- Last gear in a small two-stage gearbox that drives a combat robot's wheel.
- It must turn 2.72 times slower than its pinion: 18 teeth, module 1.25, 20°, hardened, 41.875 mm away.
- Datum: the case's joint plane, z upward.
- Output shaft: ground seat of 18.04 mm diameter from z = 12.5 to a shoulder at 25.5. A key of 6 x 6 x 12 mm sits 3.5 mm deep in it.
- The first-stage wheel passes beneath, with its upper face at z = 11.5.
- The case's cavity is 67 mm in diameter round this shaft.
- Torque: 12 N m, reversing, with shocks from the wheel; about 850 rpm; greased.
- The robot is at its weight limit.
- Two a year.

Eighteen teeth times 2.72 makes 49, which also fits the centre distance: 1.25 x 67 / 2 = 41.875 mm. The wheel is 63.75 mm across and clears the cavity by 1.6 mm all round.

Its face runs from z = 13.5 to 25.5. That puts it against the shaft's shoulder and 2 mm clear of the wheel beneath. The tooth load is 12 / 0.0306 = 392 N, and 12 mm of face carries it at roughly 64 MPa. The material is 16MnCr5, hobbed and case-hardened, to match the hard pinion and take the shocks.

An 18 mm bore is pressed onto the 18.04 mm seat, and the key carries the torque. Six 13 mm holes on a 40 mm circle take out about 75 g. They leave 2.5 mm under the tooth roots, and they are turned so that the keyway falls between two of them, again with about 2.5 mm of steel.

The model, in CadQuery:

```python
"""Slow wheel."""

import math
import cadquery as cq

SLOW = (1.25, 18, 49)
BACKLASH = 0.08
SLOW_FACE = (13.5, 25.5)
SLOW_BORE = (18, 0.5)
SLOW_KEY = (6, 12, 3.5, 18, 19.2)
WHEEL_HOLES = (40, 13, 6)


def polar(r, degrees):
    return r * math.cos(math.radians(degrees)), r * math.sin(math.radians(degrees))


def circle_of(pcd, start, count=4):
    return [polar(pcd / 2, start + 360 / count * k) for k in range(count)]


def hole_ring(holes):
    """Places for (pitch circle, diameter, count), with none on +x where the keyway is."""
    return circle_of(holes[0], 180 / holes[2], holes[2])


def gear_outline(module, teeth, z):
    """20 degree involute teeth with round roots, a tooth on +x, at height z."""
    step, pitch = 360 / teeth, module * teeth / 2
    base, tip, root = pitch * math.cos(math.radians(20)), pitch + module, pitch - 1.25 * module
    involute = lambda r: math.tan(math.acos(min(base / r, 1))) - math.acos(min(base / r, 1))
    half = lambda r: math.degrees((math.pi * module / 2 - BACKLASH / 2) / (2 * pitch) + involute(pitch) - involute(r))
    low, middle = root + 0.3 * module, pitch - 0.2 * module
    outline = cq.Workplane("XY", origin=(0, 0, z)).moveTo(*polar(low, -half(low)))
    for k in range(teeth):
        a = k * step
        outline = (
            outline
            .threePointArc(polar(middle, a - half(middle)), polar(tip, a - half(tip)))
            .threePointArc(polar(tip, a), polar(tip, a + half(tip)))
            .threePointArc(polar(middle, a + half(middle)), polar(low, a + half(low)))
            .threePointArc(polar(root, a + step / 2), polar(low, a + step - half(low)))
        )
    return outline.close()


def key_height(key):
    """As high as it is wide, up to 8; this key is 6 x 6."""
    return min(key[0], 8)


def keyway_depth(key):
    """From the axis to the floor of the hub's keyway."""
    return key[3] / 2 - key[2] + key_height(key) + 0.2


key = SLOW_KEY
holes = WHEEL_HOLES
low, high = SLOW_FACE
bore, chamfer = SLOW_BORE

hub_keyway = cq.Workplane("XY", origin=(0, 0, low)).box(
    keyway_depth(key), key[0], high - low, centered=(False, True, False)
)

wheel = (
    gear_outline(SLOW[0], SLOW[2], low)
    .extrude(high - low)
    .faces(">Z").workplane(origin=(0, 0, high))
    .hole(bore)
    .faces("|Z")
    .edges(cq.selectors.BoxSelector((-bore / 2, -bore / 2, low - 1), (bore / 2, bore / 2, high + 1)))
    .chamfer(chamfer)
    .cut(hub_keyway)
    .faces(">Z").workplane(origin=(0, 0, high))
    .pushPoints(hole_ring(holes))
    .hole(holes[1])
)

result = wheel
```
